Air that leaves a cabinet's exhaust filter must be gathered into a round duct collar. This hood stands on the roof and joins the two.

Datum: the collar's axis, and the roof's top face.

- Roof opening: 524 x 341 mm, centred on the axis. The joint round it must be gas-tight.
- Collar: 252 mm outside, 249.6 mm bore, welded on top.
- Clamp rods with 18 mm washers stand at 320 mm to each side, 180 mm to front and rear.
- Roof bars, 8 mm thick, are welded on along the front and rear, from 186.5 mm off the axis outward.
- Height: 200 mm at most, so that the cabinet passes doorways.
- Flow: 0.314 m³/s, under suction.
- A flow probe, 10 mm thick with a range of 0 to 5 m/s, enters through an M16 gland, square to the wall. It reaches 100 mm in, and its sensing window is 90 mm in. A 12 mm test plug is also needed.
- Exposed to decontamination gas; 400 a year.

The hood is a four-sided taper, 172 mm high. Its mouth is 537 x 369 mm inside, so it clears the roof opening all round and stays inside the clamp rods. The top is 276 mm square, which leaves a flat margin round the 252 mm collar for the weld. Its hole matches the collar's 249.6 mm bore, so no edge stands in the flow.

The probe decides where its hole goes. In the collar the air moves at 0.314 / 0.0489 = 6.4 m/s, beyond its range. Three tenths of the way down from the top, the hood measures about 352 x 302 mm and the speed is about 3 m/s. The 16.5 mm gland hole is there, in one side wall; the 12 mm test hole is at the same level in a neighbouring wall. The probe stands square to the slope, so its window lies deeper, about 107 mm below the top. There the hood measures about 436 x 332 mm, and the probe reads about 2.2 m/s, well within its range.

It is laser cut and bent from one 1.5 mm sheet of 304. The corners and bend reliefs are welded gas-tight, and so is the mouth's edge to the roof, before the roof bars go on. The bars stand only 0.6 mm from the hood's foot, so their lower edges need a 3 mm chamfer to clear that weld.

The part in CadQuery (millimetres):

```python
"""Exhaust hood, drawn upside down: the collar is welded on at z = 0, and the open mouth at z = 172 stands on the roof."""

from math import atan2, cos, hypot, sin, tan
import cadquery as cq

T, SKIN = 1.5, 1.2  # the hood's sheet, the collar's wall; bends have one thickness of radius
HOOD, HOOD_FLARE = (276, 276, 172), (132, 48)
COLLAR_D = 252


def flange(x, y, t, turn):
    """A flange bent up through turn (radians) from the edge at x of a sheet's underside, from -y to y."""
    c, s = cos(turn), sin(turn)
    outer, inner = (2 * t * s, 2 * t * (1 - c)), (t * s, t * (2 - c))
    return (
        cq.Workplane("XZ", origin=(x, 0, 0))
        .moveTo(-1, 0)
        .lineTo(0, 0)
        .threePointArc((2 * t * sin(turn / 2), 2 * t * (1 - cos(turn / 2))), outer)
        .lineTo(outer[0] + c, outer[1] + s)
        .lineTo(inner[0] + c, inner[1] + s)
        .lineTo(*inner)
        .threePointArc((t * sin(turn / 2), t * (2 - cos(turn / 2))), (0, t))
        .lineTo(-1, t)
        .close()
        .extrude(y, both=True)
    )


def pan(length, width, depth, t, flare=(0, 0)):
    """A sheet with four walls folded up, their corners closed for welding; flare is how far the rim stands out."""
    half = (length / 2 - t, width / 2 - t)
    tilt = [atan2(depth - t, out) for out in flare]
    back = [t * tan(angle / 2) for angle in tilt]
    box = cq.Workplane("XY").box(
        2 * (half[0] - back[0]), 2 * (half[1] - back[1]), t, centered=(True, True, False)
    )
    for quarter in range(4):
        i, j = quarter % 2, 1 - quarter % 2
        x, y, slant = half[i] - back[i], half[j] - back[j], hypot(depth - t, flare[i])
        ends = [(half[j] + flare[j] * d / slant - 0.1, d) for d in (back[i] + 0.5, slant)]
        plane = cq.Plane(origin=(half[i], 0, t), xDir=(0, 1, 0), normal=(sin(tilt[i]), 0, -cos(tilt[i])))
        wall = (
            cq.Workplane(plane)
            .polyline(ends + [(-u, d) for u, d in ends[::-1]])
            .close()
            .extrude(t)
        )
        for part in (flange(x, y, t, tilt[i]), wall):
            box = box.union(part.rotate((0, 0, 0), (0, 0, 1), 90 * quarter))
    return box


def wall_hole(turn, flare, d):
    """The cutter for a hole square to a sloping wall, three tenths of the way up it."""
    rise = HOOD[2] - T
    plane = cq.Plane(
        origin=(HOOD[0] / 2 - T + flare * 0.3, 0, T + rise * 0.3),
        xDir=(0, 1, 0),
        normal=(rise, 0, -flare),
    )
    return cq.Workplane(plane).circle(d / 2).extrude(5, both=True).rotate((0, 0, 0), (0, 0, 1), turn)


TEST_PORT = wall_hole(90, HOOD_FLARE[1], 12)
TAP = wall_hole(180, HOOD_FLARE[0], 16.5)

hood = (
    pan(*HOOD, T, HOOD_FLARE)
    .cut(cq.Workplane("XY").circle(COLLAR_D / 2 - SKIN).extrude(5, both=True))
    .cut(TEST_PORT)
    .cut(TAP)
)

result = hood
```
